- Closes the bearing room of a robot's elbow link, keeps its bearing cups in place and seals the shaft.
- Datum: the link's faced boss, 230 mm across, with a 125 mm bore and four M6 threads, 14 mm deep, on a 196 mm circle.
- A 1 mm shim ring on the cups' spacer ends 22 mm inside the boss. Parts that turn there need 115 mm of free diameter.
- A shaft nut, 105 mm across, ends 6 mm inside the boss.
- The shaft's end is 70 mm across and turns slowly, from 4 mm inside to 10 mm outside. Its seal is 70 x 85 x 8 mm.
- A cable hood 102 mm wide crosses the middle, its edges 11 mm above the boss. Seen from outside, it runs at 34 degrees anticlockwise from a line through two opposite threads. Grease must go in beside it; the old grease leaves by a relief valve in the link, beyond the bearings.
- Sideways thrust below 1 kN. The part travels with the elbow, so weight counts.
- Dusty hall; 400 a year.

Weight and a low face under the hood shape this cap. In aluminium 6061-T6 it weighs about 0.9 kg, against 2.6 kg in steel, and a thrust below 1 kN does not need steel. It is turned from a sawn slug.

The flange is 226 mm across and 8 mm thick, so it passes 3 mm under the hood's edges. Four countersunk M6 screws on a 196 mm circle keep the face flush.

A spigot of 124.92 mm centres the cap in the bore and reaches 22 mm in, to the shim. Its 115 mm bore clears the turning parts. The inner floor stands 2 mm below the boss's face, 4 mm short of the nut. The seal sits in an 85 mm seat against a 2 mm shoulder on the outside.

The M6 grease hole stands 59 mm from the centre, outside the hood's half width of 51 mm. Drilled 18 mm deep at the edge of the spigot's bore, it breaks sideways into the bearing room.

CAD program (OpenSCAD, mm):

```openscad
/* Link cap. */

$fn = 96;
eps = 0.01;

STOCK = 3;  // on machined faces of castings
PITCH = 1;  // M6
CLEARANCE = 6.6;  // M6, ISO 273
SUNK_HEAD = 2.24;  // ISO 10642, times the thread
PIVOT_NIPPLE = 6;
SLIP = 0.04;

// elbow pivot
BEARING_OUTER = 125;  // 32016
BEARING_WIDTH = 29;
PIVOT_SHIM = 115;

CAP_THICK = 8;
CAP_SCREW = 6;
CAP_SHOULDER = 2;
SHIM = 1;  // a pack of rings under the cap, picked so that it grips the bearing cups; other shims set the preload
LINK_OUT = -272;
LINK_SHOULDER = -188;
LINK_APART = 6;  // between the link's two bearings

// link cover
COVER_OUTER = 226;
COVER_CIRCLE = 196;
COVER_SCREWS = 4;
SEAL_BORE = 70;
SEAL_OUTER = 85;
SEAL_WIDTH = 8;

HOOD_RISE = 34;

NUT_SEAT = 2 * BEARING_WIDTH + LINK_APART - LINK_SHOULDER;
deep = -(LINK_OUT - STOCK) - NUT_SEAT - SHIM;
spigot = BEARING_OUTER - 2 * SLIP;
seat = CAP_THICK - CAP_SHOULDER;
roof = seat - SEAL_WIDTH;

// The half section of a round piece, from (diameter, z) corners; a third number chamfers that corner.
function corners_of(profile) =
    let (n = len(profile), spots = [for (p = profile) [p[0] / 2, p[1]]])
    [for (k = [0 : n - 1])
        each len(profile[k]) > 2
            ? [for (other = [spots[(k + n - 1) % n], spots[(k + 1) % n]])
                spots[k] + (other - spots[k]) / norm(other - spots[k]) * profile[k][2]]
            : [spots[k]]];

function point_of(d) = d / 2 / tan(59);

module spun(profile) {
    rotate_extrude() polygon(corners_of(profile));
}

// Places on a bolt circle.
module circle_of(d, count) {
    for (k = [0 : count - 1])
        rotate([0, 0, 360 * k / count]) translate([d / 2, 0, 0]) children();
}

module sunk(size, deep) {
    d = CLEARANCE;
    sink = SUNK_HEAD * size;
    spun([
        [0, -deep - 1 - point_of(d)],
        [d, -deep - 1],
        [d, (d - sink) / 2],
        [sink + 2 * eps, eps],
        [0, eps]
    ]);
}

module tapped(size, thread, deep) {
    d = size - PITCH;
    spun([
        [0, -deep - point_of(d)],
        [d, -deep],
        [d, -thread],
        [size, -thread],
        [size, 0.3],
        [0, 0.3]
    ]);
}

// z = 0 bears on the boss, with flange sealant; the spigot bears on the shim ring only. The middle holds a seal.
module bearing_cap() {
    spun([
        [PIVOT_SHIM, -deep],
        [spigot, -deep, 0.5],
        [spigot, 0],
        [COVER_OUTER, 0],
        [COVER_OUTER, CAP_THICK, 0.5],
        [SEAL_BORE + 6, CAP_THICK, 0.5],
        [SEAL_BORE + 6, seat],
        [SEAL_OUTER, seat],
        [SEAL_OUTER, roof, 0.5],
        [PIVOT_SHIM, roof]
    ], $fn = 360);
}

difference() {
    bearing_cap();

    translate([0, 0, CAP_THICK])
        circle_of(COVER_CIRCLE, COVER_SCREWS)
            sunk(CAP_SCREW, CAP_THICK);

    // beside the hood
    rotate([0, 0, HOOD_RISE - 90])
        translate([59, 0, CAP_THICK])
            tapped(PIVOT_NIPPLE, 8, 18);
}
```
